Inside the tilting head of a robot wrist, a short shaft takes its drive from a bevel gear and turns the last gearbox's wave generator. Both ends lie in the same oil. We need the bearing carrier for that shaft, 800 a year, to be fitted from the gearbox side with the gear already on the shaft.

From the gear's apex: the gear, 31.3 mm across, ends with its shim at 22.5. The aluminium head has a 35 mm bore that opens at 55.5 into a pocket 54 mm across. The gearbox's rear starts at 66, and the wave generator's hub, 17 mm across, bears on the outer bearing's inner ring at 58.5.

Use two ball bearings 12 x 28 x 8 mm. Speed is up to 6,000 rpm and torque 0.9 N m. The gear mesh needs the shaft to run true.

A long bearing spacing keeps the gear true, so the carrier uses all the length there is, from 22.5 to 58.5 mm. The bearings' middles then lie 28 mm apart.

Turned from C45, the sleeve is 34.96 mm outside and slips into the head's bore, which is wide enough for the gear to go in ahead of it. Steel holds the bearings' fit as the aluminium head warms. Both ends are bored to 28.02 mm, 8 mm deep, and the 24 mm bore between them leaves a 2 mm shoulder for each outer ring.

Since there is oil on both sides, it has no seal and no O-ring groove.

The flange sits at the very end: 53 mm across, 3 mm thick, seated at 55.5. Two M4 button screws hold it, 22 mm either side of the axis. Their heads end near 61 mm, clear of the gearbox at 66.

The model, in CadQuery:

```python
"""Head sleeve. The gear's apex is the origin and the sleeve lies below it, so 22.5 mm from the apex is z = -22.5."""

import cadquery as cq

LEAD_IN, PLAY, SLIP = 0.5, 0.04, 0.02  # chamfer of a seat; off a pilot; a hub's bore over its shaft, and a seat over its bearing
CLEAR = {4: 4.5}
BEARINGS = {"6001": (12, 28, 8)}
SEALS = {16: (24, 4)}  # seat and width of the lip seal on each shaft
SHIM = 0.5
MITRE_BACK = 22
SLEEVE_D = 35
SLEEVE_FROM = MITRE_BACK + SHIM
SLEEVE_TO = 58.5
SLEEVE_FLANGE = 53
SLEEVE_T = 3
SLEEVE_SCREW = 22
SEAL_LAND = 16


def bearing_seat(size):
    """The bore for a ball bearing. Its outer ring slips in where it stands still under its load."""
    return BEARINGS[size][1] + SLIP


SLEEVE_SPOTS = [(0, s * SLEEVE_SCREW) for s in (-1, 1)]


def sleeve(end, seat):
    """It slips into its bore, and two screws hold its flange on the seat; the bearings' outer rings bear on the two sides of its middle."""
    flange = SLEEVE_FLANGE / 2
    body = (SLEEVE_D - PLAY) / 2
    bearing = bearing_seat("6001") / 2
    middle = SEALS[SEAL_LAND][0] / 2
    edge = min(LEAD_IN, 0.3)

    outer = [
        (flange - LEAD_IN, -end),
        (flange, -end + LEAD_IN),
        (flange, -seat),
        (body, -seat),
        (body, -SLEEVE_FROM - LEAD_IN),
        (body - LEAD_IN, -SLEEVE_FROM),
    ]
    inner = [
        (bearing + edge, -SLEEVE_FROM),
        (bearing, -SLEEVE_FROM - edge),
        (bearing, -SLEEVE_FROM - 8),
        (middle, -SLEEVE_FROM - 8),
        (middle, 8 - end),
        (bearing, 8 - end),
        (bearing, -end + edge),
        (bearing + edge, -end),
    ]
    screws = (
        cq.Workplane("XY", origin=(0, 0, -end))
        .pushPoints(SLEEVE_SPOTS)
        .circle(CLEAR[4] / 2)
        .extrude(SLEEVE_T + 0.5)
    )
    return (
        cq.Workplane("XZ")
        .polyline(outer + inner)
        .close()
        .revolve(360, (0, 0, 0), (0, 1, 0))
        .cut(screws)
    )


result = sleeve(SLEEVE_TO, SLEEVE_TO - SLEEVE_T)
```
